One quarter turn of this piece must work both latch plates of a wafer pod's floor, first sliding them out and only then lifting their tails. It turns on a 10 mm post. A load port drives it by two pins, for 4 mm holes at 13 mm radius, which come up through curved slots 9.2 mm wide in a 3 mm plate that lies 0.5 mm below it. Seen from above, it turns clockwise to latch, and the pins then stand square to the line of the two latch plates. The slots' ends allow an 8 mm collar just this quarter turn. Each latch plate has a 3 mm follower pin, 32 mm from the centre when latched and about 9 mm nearer when released, and a rounded bead at 29 mm radius that must rise 5 mm. A bead presses down with up to 14 N and must not turn the piece back. Two springs with 2.5 mm nose radii press on the rim, to hold it at both ends. It runs dry; 5,000 a year.

Two motions in sequence call for two kinds of track on one disc. The disc is 78 mm across and 3 mm thick, moulded in acetal, which slides well without grease.

Two slots, 3.4 mm wide, take the followers. Over 40 degrees each spirals out from about 23 to 32 mm radius, then runs on at constant radius. There a ramp beside the slot lifts the bead by 5 mm in 36 degrees. The ramp follows a quarter sine wave, so it is steep while the load is small and flattens as the load grows. Its last 8 degrees before the latched position are flat, so the bead's load has no turning effect. A lower outer ramp keeps the follower in line.

Four notches in the rim, 1 mm deep, take the spring noses. Collars of 8 mm reach down round the drive holes, and stop against the slots' ends.

CAD program (FreeCAD, mm):

```python
"""Latch cam. Drawn latched, with each roller between the tops of its ramps"""

import FreeCAD as App
import Part
from FreeCAD import Vector
from math import cos, radians, sin, tan

DRAFT = 1
PLAY = 0.3  # between moulded pieces that run
LOWER_T = 3
DRIVE_R, DRIVE_D, COLLAR_D = 13, 4, 8  # for the latch pins of a SEMI E19.4 port; sizes and places assumed
CAM_R, CAM_Z, CAM_T, CAM_PIVOT_D = 39, 3.5, 3, 10
CAM_TURN, DWELL, RAMP_TURN, PAUSE, SPIRAL_TURN, OVERRUN = 90, 8, 36, 3, 40, 12
TRACK_R, TRACK_W, STROKE, LIFT, RAMP_T = 32, 3.4, 9, 5, 2.5
RAMP_R = TRACK_R - (TRACK_W + RAMP_T) / 2 - 0.1
NOSE_R = 2.5
DETENT_DEPTH = 1


def boss(d, start, end, draft=DRAFT):
    """A drafted boss or recess."""
    height = abs(end - start)
    return Part.makeCone(d / 2, d / 2 - height * tan(radians(draft)), height,
                         Vector(0, 0, start), Vector(0, 0, end - start))


def pin(d, start, end):
    """A straight pin or pin hole."""
    return Part.makeCylinder(d / 2, abs(end - start), Vector(0, 0, min(start, end)))


def polar(radius, angle, z=0):
    return Vector(radius * cos(radians(angle)), radius * sin(radians(angle)), z)


def cam_ramp(radius, lift):
    """A wall beside the +y track. It rises as a quarter of a sine wave, so that it flattens as the load grows."""
    sections = []
    for turn in range(-4, RAMP_TURN + 2 * DWELL + 1, 4):
        top = CAM_T + lift * sin(radians(90 * min(turn / RAMP_TURN, 1)))
        angle = 90 - DWELL - RAMP_TURN + turn
        foot = RAMP_T / 2
        crest = foot - (top - 1) * tan(radians(DRAFT))
        corners = [
            polar(radius - foot, angle, 1),
            polar(radius + foot, angle, 1),
            polar(radius + crest, angle, top),
            polar(radius - crest, angle, top),
        ]
        sections.append(Part.makePolygon(corners + corners[:1]))
    return Part.makeLoft(sections, True, False, False, 8)


def slot_arc(start, middle, end, width):
    """A face with round ends along a counterclockwise arc."""
    centre = Part.Circle(start, middle, end).Center
    a, b, c = [(p - centre).normalize() * (width / 2) for p in (start, middle, end)]
    outline = [
        Part.Arc(start + a, middle + b, end + c),
        Part.Arc(end + c, end + Vector(-c.y, c.x, 0), end - c),
        Part.Arc(end - c, middle - b, start - a),
        Part.Arc(start - a, start + Vector(a.y, -a.x, 0), start + a),
    ]
    return Part.Face(Part.Wire([arc.toShape() for arc in outline]))


run_out, fall, mouth = DWELL + RAMP_TURN + PAUSE, STROKE + PLAY / 2, 0.5 - CAM_Z
cam = pin(2 * CAM_R, 0, CAM_T)

# the inner ramp lifts the tail, the lower outer one keeps its roller in the track
ramps = [cam_ramp(RAMP_R, LIFT), cam_ramp(2 * TRACK_R - RAMP_R, LIFT - 0.6)]
ramps += [ramp.rotated(Vector(0, 0, 0), Vector(0, 0, 1), 180) for ramp in ramps]
cam = cam.multiFuse(ramps).removeSplitter()

cuts = [pin(CAM_PIVOT_D + 2 * PLAY, 0, CAM_T)]
for side in (90, 270):
    extended = [polar(TRACK_R, side - run_out + (run_out + OVERRUN) * k) for k in (0, 0.5, 1)]
    spiral = [polar(TRACK_R - fall * k, side - run_out - SPIRAL_TURN * k) for k in (1, 0.5, 0)]
    released = [polar(TRACK_R - fall, side - run_out - SPIRAL_TURN - (PAUSE + OVERRUN) * k) for k in (1, 0.5, 0)]
    for track in (extended, spiral, released):
        cuts.append(slot_arc(*track, TRACK_W).extrude(Vector(0, 0, CAM_T)))
for angle in range(0, 360, CAM_TURN):  # notches for the detents
    notch = pin(2 * (NOSE_R + 0.5), 0, CAM_T)
    cuts.append(notch.translated(polar(CAM_R - DETENT_DEPTH + NOSE_R + 0.5, angle)))
cam = cam.cut(cuts).removeSplitter()

# collars take the port's drive pins
collar = pin(COLLAR_D, 0, LOWER_T / 2 - CAM_Z).fuse(boss(COLLAR_D, LOWER_T / 2 - CAM_Z, mouth, 10))
hole = pin(DRIVE_D, CAM_T, mouth).fuse(boss(DRIVE_D + 1.4, mouth, mouth + 0.8, 45))
places = [Vector(DRIVE_R, 0, 0), Vector(-DRIVE_R, 0, 0)]
cam = cam.multiFuse([collar.translated(place) for place in places])
cam = cam.cut([hole.translated(place) for place in places])

result = cam.removeSplitter()
Part.show(result)
```
